With this hand lever an operator unlocks a test seat by drawing a cable 10 mm against up to 450 N, and should need no more than 80 N to do so. It turns against a flat plate on an 8 mm shoulder screw with a 10 mm shoulder, which it shares with a 1.6 mm washer; the cable comes straight down from above, 20 mm behind the pivot, and ends in a clamp bolt with an M5 thread, and the grip is a ball knob with an M6 thread. A star knob with an M8 stud sits in the plate 70 mm below the pivot, to clamp the lever in the open position, and the travel must end positively both ways. Two are built a year, for indoor use.

450 N at 20 mm needs an arm of at least 113 mm to stay below 80 N. I take 130 mm, which brings the hand force to 69 N. Turning by 30° draws the cable 20 · sin 30° = 10 mm and lifts the grip 65 mm.

The star knob's stud can do two jobs. A sector below the pivot has a curved slot, 8.3 mm wide at a radius of 70 mm and 30° long. The knob clamps the lever anywhere along it, and the slot's ends stop the lever on the stud, so no separate stops are needed. The sector's rim is 26 mm wide and gives the knob metal on both sides.

The lever is laser-cut from 8 mm 6061-T6. With the washer it fills 9.6 mm of the 10 mm shoulder and turns freely. The pivot is reamed to 8.03 mm, the M5 thread is cut into the plate, and a countersink takes the grip's screw.

The model, in CadQuery:

```python
"""Catch lever."""

import math
import cadquery as cq

CLEAR = {4: 4.5, 5: 5.5, 6: 6.6, 8: 9, 10: 11, 12: 13.5}
SINK = {5: 11.2, 6: 13.5, 8: 18, 10: 22.4}  # countersinks for ISO 10642 heads


def polar(radius, angle):
    return radius * math.cos(math.radians(angle)), radius * math.sin(math.radians(angle))


LEVER_T = 8
LEVER_ARM = 130
CABLE_ARM = 20
LEVER_CLAMP = 70
LEVER_SWING = 30


def arc_slot(width):
    inner, outer = LEVER_CLAMP - width / 2, LEVER_CLAMP + width / 2
    start, middle, end = -90, LEVER_SWING / 2 - 90, LEVER_SWING - 90
    return (
        cq.Workplane("XY")
        .moveTo(*polar(outer, start))
        .threePointArc(polar(outer, middle), polar(outer, end))
        .tangentArcPoint(polar(inner, end), relative=False)
        .threePointArc(polar(inner, middle), polar(inner, start))
        .tangentArcPoint(polar(outer, start), relative=False)
        .close()
        .extrude(LEVER_T)
    )


web = (
    cq.Workplane("XY")
    .polyline([(-13, 0), (-13, -LEVER_CLAMP), polar(LEVER_CLAMP, LEVER_SWING - 90), (13, 0)])
    .close()
    .extrude(LEVER_T)
)

lever = (
    cq.Workplane("XY")
    .center((CABLE_ARM - LEVER_ARM) / 2, 0)
    .slot2D(CABLE_ARM + LEVER_ARM + 20, 20)
    .extrude(LEVER_T)
    .union(web)
    .union(arc_slot(26))
    .cut(arc_slot(8.3))  # its ends stop the lever
)

lever = lever.faces(">Z").workplane(origin=(0, 0, LEVER_T)).hole(8.03)
lever = (
    lever.faces(">Z")
    .workplane(origin=(-LEVER_ARM, 0, LEVER_T))
    .cskHole(CLEAR[6], SINK[6], 90)
)
lever = lever.faces(">Z").workplane(origin=(CABLE_ARM, 0, LEVER_T)).hole(5)

result = lever
```
